Our finishing bowl empties through a sloping spout, closed in use by a plug. You have its outer tube, which is lined with cast urethane.

Distances run along the spout's axis, from the middle of the channel's section. The axis slopes 30° down and outward.
- Channel floor: a steel half-torus, section radius 152.5 mm inside and 162 mm outside, on a ring of 364 mm radius. The bowl's wall has an outside radius of 533 mm. Both have a 168.4 mm hole on the axis.
- Lining in the tube: bore 150 mm, widening to 155 mm at the mouth. Leave it at least 3 mm. The channel's own lining covers the tube's inner end.
- Flange: 168.4 mm bore, front face at 348 mm.
- Gasket: 7.9 mm thick; the closed cover stops 7.9 mm from the flange. The tube's end must squeeze it by a fifth.

Flange, cover and plug weigh 7 kg and, so far out, shake up to 5 mm each way at 130 rad/s. We build 40 a year and have no press.

The tube fits holes of 168.4 mm, so it is 168 mm outside. Sheet of 3.42 mm leaves a bore of 161.2 mm, and with it 5.6 mm of lining, or 3.1 mm at the mouth.

A flat blank of S235 is laser-cut, rolled and welded along its seam. That needs no press, and the shaped inner end is already in the blank. This end starts at 131 mm and falls back by 9° to each side, so the sides are 13 mm shorter. It thus follows the ring-shaped floor closely enough to be welded to it and stays buried under the lining.

At the other end the tube stands 1.6 mm proud of the flange, which squeezes the gasket by 1.6 / 7.9, or a fifth. The whole length is 218.6 mm.

Thin sheet is strong enough. The 7 kg hang up to 200 mm out from the wall: 7 × (9.8 + 85) × 200 / 71,300 mm³ gives about 2 MPa.

The part in OpenSCAD (millimetres):

```openscad
// Spout. Rolled, with its seam underneath, toward -y.
// z = 0 lies 131 mm along the axis from the middle of the channel's section; z points outward, y upward and x to the side.

$fn = 192;

GAUGE_10 = 3.42;
SPOUT_D = 168;
SPOUT_T = GAUGE_10;
SPOUT_START = 131;
SPOUT_END = 348;
SPOUT_COPE = 9; // degrees by which its inner end falls back to each side, to follow the channel's floor
SPOUT_LIP = 1.6; // the tube stands proud of its flange, and squeezes the gasket by a fifth when the cover is closed
SPOUT_L = SPOUT_END + SPOUT_LIP - SPOUT_START;

eps = 1;

module annulus(outside, inside) {
    difference() {
        circle(outside);
        circle(inside);
    }
}

module spout() {
    difference() {
        translate([0, 0, -eps])
            linear_extrude(SPOUT_L + eps)
                annulus(SPOUT_D / 2, SPOUT_D / 2 - SPOUT_T);
        for (side = [-1, 1])
            rotate([0, side * SPOUT_COPE, 0])
                translate([-SPOUT_D, -SPOUT_D, -SPOUT_D])
                    cube([2 * SPOUT_D, 2 * SPOUT_D, SPOUT_D]);
    }
}

spout();
```
